Each end hatch is a 2 mm aluminium sheet with a slot 40 mm high folded into it for the scanners. Foam round the bay pushes on its upper and lower panels, and the sheet would hinge at the slot. Stiffen it from inside: two places per hatch, two hatches, so 1,200 pieces a year.

Take x outward from the robot's middle and z from the floor. The panels' inner faces are at x = 619. The slot's ledges have their hidden faces at z = 179 and 223, and its back wall, 600 mm wide, has its hidden face at x = 568. Foam lies against the hatch below z = 55 and above z = 283. Across the robot there is room only between a drawer front ending at y = 150 and latch nuts starting at y = 159.

The sheet is weak where the slot's back wall is all that joins the panels, so the rib bridges that wall from behind and backs both panels. It is cut by laser from 3 mm 5052-H32, the same family as the sheet, so it can be welded in and coated with it.

At the slot it is 14 mm deep. Two ribs give 2 x 3 x 14³/12 = 1,370 mm⁴, while the 600 mm wall alone has 600 x 2³/12 = 400 mm⁴. Toward its ends the rib tapers to 16 mm behind the panels.

It runs from z = 58 to 280, 3 mm short of the foam at both ends. Its thickness leaves 3 mm to the drawer front and 3 mm to the nuts. The outline follows the folds, so the sheet is drawn true to it during welding.

CAD program (build123d, mm):

```python
"""Hatch rib. Bridges the scan slot from behind and backs both panels of an end hatch; the folds are drawn true to it as it is welded in.
x and z are the robot's; the rib is drawn centred on y = 0 and stands with its middle at y = 154.5, on either side."""

import math
from build123d import *

HATCH_X = 621
SKIN = 2
SLOT_BOTTOM = 181
SLOT_TOP = 221
SLOT_X = 570
RIB_T = 3
RIB_Z = (58, 280)
RIB_TIP = 16
RIB_BACK = 14


def outline(corners):
    """A face through corners (u, v), or (u, v, radius) where a corner is round."""
    points, ends = [Vector(c[0], c[1]) for c in corners], []
    for k, (corner, p) in enumerate(zip(corners, points)):
        r = corner[2] if len(corner) > 2 else 0
        a, b = (points[k - 1] - p).normalized(), (points[(k + 1) % len(points)] - p).normalized()
        half = math.acos(max(-1, a.dot(b))) / 2
        ends.append((p + a * (r / math.tan(half)), p + (a + b).normalized() * (r / math.sin(half) - r), p + b * (r / math.tan(half))) if r else (p, None, p))
    edges = []
    for (start, middle, end), (following, _, _) in zip(ends, ends[1:] + ends[:1]):
        if middle is not None:
            edges.append(Edge.make_three_point_arc(start, middle, end))
        if (following - end).length > 1e-6:
            edges.append(Edge.make_line(end, following))
    return Face(Wire(edges))


HATCH_INSIDE, UNDER_LEDGE, OVER_LEDGE = HATCH_X - SKIN, SLOT_BOTTOM - SKIN, SLOT_TOP + SKIN

(low, high), wall, tip = RIB_Z, SLOT_X - SKIN, HATCH_INSIDE - RIB_TIP
with BuildPart() as rib:
    with BuildSketch(Plane.XZ):
        add(outline([(HATCH_INSIDE, low), (HATCH_INSIDE, UNDER_LEDGE, 3), (wall, UNDER_LEDGE, 2), (wall, OVER_LEDGE, 2), (HATCH_INSIDE, OVER_LEDGE, 3), (HATCH_INSIDE, high), (tip, high, 5),
                     (wall - RIB_BACK, OVER_LEDGE + 12, 10), (wall - RIB_BACK, UNDER_LEDGE - 12, 10), (tip, low, 5)]))
    extrude(amount=RIB_T / 2, both=True)

result = rib.part
```
